A card bridge stands across a small robot and carries its switch. It is weak fore and aft, and needs a stay to the rear. If a finger or a wire drags the crown forward, the stay sees about 5 N.

Datum: axle centre, x forward, y left, z up, in mm. The crown's underside is at z = 70.5; near y = 25 it covers x = 27 to 53. The rear end may be fixed on top of the circuit board, at z = 25, near its rear left corner at (-36, 53). A processor on the board, with its front left corner at (15.7, 14.7), must lift straight out at the trackside. Wires below come up to z = 63 near the crown.

The board has to come out for repair, so the stay must let go by hand and go back on. One a year.

The stay only has to pull, so a thin strip is enough wherever it runs straight. At 5 N, a section of 24 by 0.8 mm sees 0.3 MPa there. I cut it from card with the laser and fold it.

Its foot turns forward onto the board, and its front end lies flat against the crown's underside for about 16 mm. Both ends are held by double-sided tape, which the 24 mm width gives a fair area and which peels off by hand.

From the foot the strip rises 12 mm upright, then slopes forward to the crown, which keeps it above the parts and wires. A wide bend of 28 mm radius brings it level there, so that the end does not peel itself off.

A spruce block, 24 mm wide, 13 long and 8 high, is glued into the corner between foot and upright. Without it, the pull bends the upright at the foot with 5 × 12 = 60 N mm, which is 23 MPa in this section: about all that card bears, and more than a fold does. The fold then closes and lets the crown come forward. The block stands on the foot and leaves about 3 mm of the upright to bend, with 5 × 3 = 15 N mm or 6 MPa. It also spreads the pull over the foot's tape, which would else peel from its rear edge. To free the stiffened foot, I lift it by its right rear corner, which stands 7 mm behind the board.

It runs 15° across the robot, from the rear left corner towards the middle of the crown. On that line its edge passes the processor by about 1 mm, so the chip lifts out with the stay in place.

The model, in CadQuery, with the spruce block:

```python
"""Strap.

X runs along the strip from its upright, which stands at (-40, 43) on the robot, and points 15° to the right of forward.
Y is measured from the strip's middle; Z is the robot's, from the axle.
"""

import math

import cadquery as cq

HOOP_T, CARD = 1.5, 0.8
CROWN = 72
STRAP_W = 24
BLOCK_L, BLOCK_H, BLOCK_EDGE = 13, 8, 1.5  # spruce, glued into the corner; its lower rear edge is rounded to fit the fold
STRAP_TOP = CROWN - HOOP_T - CARD / 2
BOARD_TOP = 25
STRAP_LINE = [(14, BOARD_TOP + CARD / 2, 0), (0, BOARD_TOP + CARD / 2, 2), (0, 37, 6), (60, STRAP_TOP, 28), (86, STRAP_TOP, 0)]


def strip_line(corners):
    """The middle line of a strip that is bent round these corners."""
    points = [cq.Vector(u, z, 0) for u, z, _ in corners]
    middle = cq.Workplane("XZ").moveTo(*corners[0][:2])
    for i in range(1, len(corners) - 1):
        back = (points[i - 1] - points[i]).normalized()
        ahead = (points[i + 1] - points[i]).normalized()
        reach = corners[i][2] / math.tan(back.getAngle(ahead) / 2)
        start, end = points[i] + back * reach, points[i] + ahead * reach
        middle = middle.lineTo(start.x, start.y).tangentArcPoint((end.x, end.y), relative=False)
    return middle.lineTo(*corners[-1][:2]).wire().val()


strap = (
    cq.Workplane("YZ", origin=(STRAP_LINE[0][0], 0, STRAP_LINE[0][1]))
    .rect(STRAP_W, CARD)
    .sweep(strip_line(STRAP_LINE))
)

# The block's outline starts in the middle of the card, so that the two join into one solid.
low, top, front = BOARD_TOP + CARD / 2, BOARD_TOP + CARD + BLOCK_H, CARD / 2 + BLOCK_L
block = (
    cq.Workplane("XZ")
    .polyline([(0, low + BLOCK_EDGE), (BLOCK_EDGE, low), (front, low), (front, top), (0, top)])
    .close()
    .extrude(STRAP_W / 2, both=True)
)

result = strap.union(block)
```
